- Takes the motor's torque from a plastic spur gear and passes it to a bevel pinion behind and another shaft ahead. One a year.
- Distances run forward along the axis from the rear differential's centre.
- Bevel pinion: square socket 4.23 wide, from 15.7 to 19.2; a 2.7 hole runs through it, for a screw from the rear.
- Two bearings, bore 5: at 19.2 to 23.2 and 23.9 to 27.9. Their outer rings have flanges 0.8 thick, which lie on either side of a wall from 20 to 27, with 0.1 end play.
- Spur gear: 33 to 39, bore 10, pitch diameter 38.4, four holes 3.4 on an 8 mm radius.
- Coupling sleeve: bore 6.02, M3 set screw at 44.5. The next shaft starts at 56, and the 6 mm wide gear must come out between the two shafts.
- Torque 0.2 Nm running, 0.48 peak, either way; about 3,000 rpm.

Everything the motor gives passes through this shaft, on a 5 mm journal with a gear overhanging its bearings. I take 42CrMo4, turned from both ends.

At 0.48 Nm the gear's teeth push with 25 N. Their 8 mm overhang bends the journal by about 18 MPa, and the 4.2 square sees some 35 MPa in torsion.

- The square drives the pinion, and a screw in the shaft's M2.5 thread pulls the socket's floor against the shaft's end. So the screw doesn't clamp the bearings, and they keep their 0.1 mm of end play.
- A shoulder at 27.9 seats the front bearing.
- A 21 mm flange, 4.4 thick, carries the gear on a 9.98 pilot. Four M3 threads spread the torque over the soft plastic: 0.48 / 0.008 / 4 = 15 N at each screw.
- The front end is 6 mm with a flat for the set screw, so the screw can't mar the round that the sleeve slides on.

The shaft stops at 48. That leaves a gap of 8 mm for the 6 mm gear.

The part in FreeCAD (millimetres):

```python
"""Spur shaft."""

import FreeCAD as App
import Part
from FreeCAD import Vector

WHEELBASE = 257
M3 = 3
M25 = 2.5
LEAD_IN = 0.3
HUB_BEARING = (5, 11, 4, 12.6)  # MF115: bore, outside, width, flange
FLANGE_T, END_PLAY = 0.8, 0.1  # the bearings' flanges, and their play on the wall between them
CASE_Y = 27
POCKET_Y = 20
PINION_BACK = POCKET_Y - FLANGE_T
PINION_SOCKET = 15.7
PINION_SHOULDER = CASE_Y + FLANGE_T + END_PLAY
END_TAP = 7  # depth of the M2.5 thread in the shaft's rear end, for the pinion's screw
GEAR_Y = 218
GEAR_W = 6
SPUR_BORE, SPUR_FLANGE_D, SPUR_SCREWS = 10, 21, [(8, 0), (0, 8), (-8, 0), (0, -8)]
CENTRE_D, CENTRE_SQUARE, SHAFT_FLAT = 6, 4.2, 2.5
GAP_Y = 205
GAP = GEAR_W + 2
COUPLING_GRIP = 7


def turned(profile):
    """Revolves corners (radius, z) about z."""
    points = [Vector(r, 0, z) for r, z in profile]
    face = Part.Face(Part.makePolygon(points + points[:1]))
    return face.revolve(Vector(0, 0, 0), Vector(0, 0, 1), 360)


def square(across, z0, z1):
    """What to cut away to leave a square."""
    outside = Part.makeBox(20, 20, z1 - z0, Vector(-10, -10, z0))
    return outside.cut(Part.makeBox(across, across, z1 - z0, Vector(-across / 2, -across / 2, z0)))


def pinion_end():
    """The square and the thread that hold a bevel pinion."""
    return [square(CENTRE_SQUARE, PINION_SOCKET, PINION_BACK),
            Part.makeCylinder(M25 / 2, END_TAP, Vector(0, 0, PINION_SOCKET))]


def coupling_flat(end):
    return Part.makeBox(CENTRE_D - SHAFT_FLAT, 2 * CENTRE_D, COUPLING_GRIP,
                        Vector(SHAFT_FLAT, -CENTRE_D, end - COUPLING_GRIP))


def coupling_end(end):
    return [(CENTRE_D / 2, end - LEAD_IN), (CENTRE_D / 2 - LEAD_IN, end)]


PINION_JOURNAL = [(HUB_BEARING[0] / 2 - LEAD_IN, PINION_SOCKET), (HUB_BEARING[0] / 2, PINION_SOCKET + LEAD_IN), (HUB_BEARING[0] / 2, PINION_SHOULDER),
                  (CENTRE_D / 2, PINION_SHOULDER)]
SPUR_END = WHEELBASE - GAP_Y - GAP / 2
SPUR_SEAT, SPUR_FLANGE_BACK = WHEELBASE - GEAR_Y - GEAR_W, PINION_SHOULDER + 0.7
SPUR_PILOT = SPUR_BORE / 2 - 0.01
SPUR_SHAFT_REAR = [*PINION_JOURNAL, (CENTRE_D / 2, SPUR_FLANGE_BACK), (SPUR_FLANGE_D / 2, SPUR_FLANGE_BACK), (SPUR_FLANGE_D / 2, SPUR_SEAT)]
SPUR_SHAFT_FRONT = [(SPUR_PILOT, SPUR_SEAT), (SPUR_PILOT, SPUR_SEAT + GEAR_W - LEAD_IN), (SPUR_PILOT - LEAD_IN, SPUR_SEAT + GEAR_W),
                    (CENTRE_D / 2, SPUR_SEAT + GEAR_W), *coupling_end(SPUR_END)]


def make_spur_shaft():
    """Carries the rear bevel pinion and the spur gear; z = 0 at the rear differential's centre."""
    shaft = turned([(0, PINION_SOCKET), *SPUR_SHAFT_REAR, *SPUR_SHAFT_FRONT, (0, SPUR_END)])
    cuts = [*pinion_end(), coupling_flat(SPUR_END)]
    for x, y in SPUR_SCREWS:
        cuts.append(Part.makeCylinder(M3 / 2, SPUR_END, Vector(x, y, 0)))
    for tool in cuts:
        shaft = shaft.cut(tool)
    return shaft.removeSplitter()


result = make_spur_shaft()
Part.show(result)
```
